The leg links of a small climbing robot turn on this part. Heights are from the flat face that it stands on.

1. Link: 4.2 mm thick, with a reamed 6 mm bore. It must turn freely, with under 0.1 mm of play sideways and endways.
2. Seat: a reamed 3.5 mm hole in resin, square to the face. In one place it goes through a 3 mm plate, in another it is 3.6 mm deep. An M2 screw can come through from behind, and its washer bears on the plate's far side.
3. At the elbow another piece passes 5.8 mm above the face.
4. Load: the foot's 1 N toward or away from the wall, up to 100 mm from the post.
5. The link swings 51° each way, in dry rooms.
6. Students must be able to take the joint apart with screwdrivers.
7. 60 a year; every gram counts.

Play at this joint is magnified at the foot, so the post itself sets both clearances. Its journal is 5.96 mm thick and 4.28 mm long, which leaves the link 0.04 mm sideways and 0.08 mm endways however hard the screw is tightened.

A 3.47 mm spigot locates it. At 2.8 mm long it ends 0.2 mm short of the plate's far side, so the screw draws the shoulder down and doesn't bottom on the spigot. Bored for M2, the spigot would see 100 / 3.65 = 27 MPa if it took the whole moment alone, which is little for 7075-T6. In steel, twelve posts would weigh about 12 g more.

A 9 mm head, 1.2 mm thick, keeps the link on. Its top is 5.5 mm above the face, just under the piece that passes over it. A slot 1 mm wide lets a second screwdriver hold the post.

All diameters, and the tapped hole, come from one chucking on the lathe; only the slot is milled.

The part in CadQuery (millimetres):

```python
"""Pivot post."""

import cadquery as cq

LEAD_IN = 0.3  # chamfer of pins and bores
M2 = 2.0
LINK_T = 4.2
LINK_PLAY = 0.04
PIVOT_PLAY = 0.04
FORELIMB_Z, FORELIMB_T = 6.0, 3.0
LINK_FLOOR = FORELIMB_Z + FORELIMB_T
LINK_Z = LINK_FLOOR + LINK_PLAY
LINK_CEILING = LINK_Z + LINK_T + LINK_PLAY
PIVOT_BORE = 6.0
PIVOT_L = LINK_CEILING - LINK_FLOOR
PIVOT_HEAD = (9.0, 1.2)
PIVOT_SLOT = (1.0, 0.6)
SPIGOT_BORE = 3.5
SPIGOT_PLAY = 0.03
SHOULDER_BREAK = 0.15
PIVOT_D, SPIGOT_D, SPIGOT_L = PIVOT_BORE - PIVOT_PLAY, SPIGOT_BORE - SPIGOT_PLAY, FORELIMB_T - 0.2  # the spigot ends short of the screw's washer


def make_pivot_post():
    """Drawn head down: z = 0 is the underside of the head, and the face that the post stands on is at z = PIVOT_L.
    A link turns under its head. Its spigot locates it in its seat, and a screw draws its shoulder against the face:
    0.08 N m, held against the slot, puts 12 MPa on the resin. With the links' play a foot moves 0.6 toward and from the wall."""
    slot = (
        cq.Workplane("XY", origin=(0, 0, -PIVOT_HEAD[1]))
        .box(PIVOT_HEAD[0] + 1, *PIVOT_SLOT, centered=(True, True, False))
    )
    return (
        cq.Workplane("XY")
        .circle(PIVOT_D / 2).extrude(PIVOT_L)
        .faces(">Z").edges().chamfer(SHOULDER_BREAK)
        .faces(">Z").workplane().circle(SPIGOT_D / 2).extrude(SPIGOT_L)
        .faces(">Z").edges().chamfer(LEAD_IN)
        .faces("<Z").workplane().circle(PIVOT_HEAD[0] / 2).extrude(PIVOT_HEAD[1])
        .faces("<Z").workplane().hole(M2)
        .cut(slot)
    )


result = make_pivot_post()
```
